- Four of these per robot (200 a year) hang a floating plastic bumper ring on rubber mounts.
- Datum: the robot's vertical axis and the floor.
- Mount: a 20 mm rubber cylinder at radius 280 mm, its lower face at 40 mm, with an M6 thread pointing down.
- Bumper: inner face at radius 314.1 mm at 23 mm high, leaning inward by 0.6 mm up to 40 mm. Its lower edge is at 22 mm.
- Above: a steel band and a safety edge start at 44 mm and must not be touched.
- Load: a quarter of the ring, which weighs under 0.5 kg, and light knocks from any side.
- No screw may show on the bumper's outside.
- The mount's thread must be reached from below.

No screw may show outside, so the lug is bonded to the bumper's inner face and screwed only to the mount. PA12 printed in powder gives the curved, leaning bond face without a tool.

- Its section is an L, swept over 6° round the robot's axis, which makes it about 30 mm wide.
- The shelf is 5 mm thick, from 35 to 40 mm high, and lies against the mount's lower face. That leaves 4 mm to the parts above.
- The leg runs down to 23 mm, 1 mm above the bumper's edge, so it stays hidden. It gives a bond face 17 mm high, with 0.1 mm left for glue.
- A 6 mm fillet stiffens the inner corner, where a knock on the ring bends the lug.
- A 6.6 mm hole takes the M6 screw from below, where a key reaches it.

The model, in CadQuery:

```python
"""Bumper lug."""

import cadquery as cq

CLEAR = {2.5: 2.9, 3: 3.4, 4: 4.5, 5: 5.5, 6: 6.6, 8: 9, 10: 10.5}
WALL = 3  # formed covers, after drawing
BOND = 0.1  # glue line
BUMPER_R = 317
BUMPER_IN = 308
BUMPER_Z = 22
CASTOR_H = 70
FLOOR_Z = CASTOR_H
MOUNT_R = 280
MOUNT_H = 30
LUG_T = 5


top, inside = FLOOR_Z - MOUNT_H, lambda z: BUMPER_R - WALL - BOND + 0.6 - 1.6 * (z - 10) / 42
sweep, radius = 6, 6

lug = (
    cq.Workplane("XZ")
    .moveTo(MOUNT_R - 12, top)
    .lineTo(MOUNT_R - 12, top - LUG_T)
    .lineTo(BUMPER_IN - radius, top - LUG_T)
    .tangentArcPoint((BUMPER_IN, top - LUG_T - radius), relative=False)
    .lineTo(BUMPER_IN, BUMPER_Z + 1)
    .lineTo(inside(BUMPER_Z + 1), BUMPER_Z + 1)
    .lineTo(inside(top), top)
    .close()
    .revolve(sweep, (0, 0, 0), (0, 1, 0))
    .rotate((0, 0, 0), (0, 0, 1), -sweep / 2)
)
lug = lug.cut(cq.Workplane("XY").center(MOUNT_R, 0).circle(CLEAR[6] / 2).extrude(top))

result = lug
```
